Shoulder and elbow of a robot arm use the same joint. This part is its fixed core: the link turns on it and the reducer sits in it. All z values lie along the joint axis.

- Mount: bore 57 mm, z = −13 to −1; six M4 screws of class 12.9 on a 67.5 mm circle reach 8 mm past z = −1.
- Link: bearings 40 × 52 × 7 at z = −51.5 to −44.5 and −25 to −18, a circlip outside the first, a shaft seal 42 × 52 × 4 from z = −18.
- A 32 mm output shaft passes through.
- Reducer: cup 51.5 mm across from z = −8; ring 70 × 7.5 standing on z = 13, with twelve M3 screws on a 62 mm circle, every 30°. The motor's 70 mm spigot follows for 4 mm.
- Cover: slides on with a 76.05 mm bore over a 1.5 mm O-ring at z = 14, and narrows to 73.05 from z = 19.
- Torque 120 N·m at peak; 70 N·m across the axis when the arm is driven sideways against a wall.
- 80 a year.

Every seat shares one axis, so this is a turned part. I choose 7075 for its threads and its thin nose.

The nose is 40 mm outside and 33 inside, which leaves 0.5 mm round the output shaft. The 70 N·m across it gives 70,000 / 3,372 mm³ = 21 MPa, and 70 / 0.0265 = 2.6 kN on each bearing. A step to 42 mm stops the second bearing and is the seal's running face.

A 56.95 mm pilot centres the part in its mount. The six M4 screws carry 120 / 0.03375 = 3.6 kN together. At 6 kN of preload, friction holds 6 × 6 × 0.15 = 5.4 kN. Their holes lie 15° away from the M3 holes, because the two sets overlap in depth; 5 mm of metal stays between them.

The body is 76 mm across. Its O-ring groove, 73.7 mm at the root, squeezes the ring by about a fifth.

CAD program (build123d, mm):

```python
"""Gear housing."""

import math
from build123d import *

BARREL_D = 76
MOUNT_FACES = (-13, -1)
MOUNT_PILOT = 57
MOUNT_PCD = 67.5
FLEX_Z = -8
SPLINE_Z = 13
SPLINE_PCD = 62
SPLINE_D = 70
COVER_SEAL = (73.7, 14)
PITCHES = {2: 0.4, 2.5: 0.45, 3: 0.5, 4: 0.7, 5: 0.8, 6: 1, 8: 1.25}
K5 = 0.01
X, Y, Z = Vector(1, 0, 0), Vector(0, 1, 0), Vector(0, 0, 1)
DOWN = (Align.CENTER, Align.CENTER, Align.MAX)
CUT = Mode.SUBTRACT


def polar(r, angle):
    return r * math.cos(math.radians(angle)), r * math.sin(math.radians(angle))


def circle_of(pcd, count, z, start=0):
    return [(*polar(pcd / 2, start + 360 * k / count), z) for k in range(count)]


def facing(spot, way):
    """A place at spot whose z points along way."""
    way = Vector(way).normalized()
    return Plane(spot, x_dir=(X if abs(way.X) < 0.9 else Y).cross(way).cross(way) * -1, z_dir=way).location


def turned(*outline, mode=Mode.ADD):
    """Revolves an outline of (diameter, z) about z; a third number chamfers that corner."""
    spots, points = [Vector(c[0] / 2, c[1]) for c in outline], []
    for k, c in enumerate(outline):
        beside = (spots[k - 1], spots[(k + 1) % len(spots)])
        points += [spots[k] + (b - spots[k]).normalized() * c[2] for b in beside] if len(c) > 2 else [spots[k]]
    revolve(Face(Wire.make_polygon([(p.X, 0, p.Y) for p in points])), Axis.Z, mode=mode)


def drill(spots, way, d, depth, lead_in=0.0):
    """Holes in a face that looks along way."""
    with Locations(*(facing(p, way) for p in spots)):
        Cylinder(d / 2, depth, align=DOWN, mode=CUT)
        if lead_in:
            Cone(d / 2, d / 2 + lead_in, lead_in, align=DOWN, mode=CUT)


def tap(spots, way, m, depth, blind=True):
    drill(spots, way, m, depth)
    if blind:
        drill(spots, way, round(m - PITCHES[m], 2), depth + 3 * PITCHES[m])


SPLINE_SHORT = circle_of(SPLINE_PCD, 6, SPLINE_Z) + circle_of(SPLINE_PCD, 3, SPLINE_Z, 90)
SPLINE_LONG = circle_of(SPLINE_PCD, 3, SPLINE_Z, 30)
EYE_BEARINGS, SPLINE_TOP = (-51.5, -25), SPLINE_Z + 7.5

(first, second), (near, far), nose, (root, seal) = EYE_BEARINGS, MOUNT_FACES, 40 + K5, COVER_SEAL
with BuildPart() as housing:
    turned((33, first - 5), (nose, first - 5, 0.5), (nose, first - 1.85), (37.5, first - 1.85), (37.5, first), (nose, first), (nose, second + 7), (42, second + 7, 0.4), (42, near), (MOUNT_PILOT - 0.05, near, 0.5),
           (MOUNT_PILOT - 0.05, far), (BARREL_D, far, 0.5), (BARREL_D, seal - 1), (root, seal - 1), (root, seal + 1), (BARREL_D, seal + 1), (BARREL_D, 18, 0.5), (73, 18), (73, SPLINE_TOP + 4, 0.4), (SPLINE_D, SPLINE_TOP + 4, 0.4), (SPLINE_D, SPLINE_Z), (53.5, SPLINE_Z), (53.5, FLEX_Z - 1), (33, FLEX_Z - 1))
    tap(circle_of(MOUNT_PCD, 6, far, 15), -Z, 4, 9.5)
    tap(SPLINE_SHORT + SPLINE_LONG, Z, 3, 9.5)

result = housing.part
```
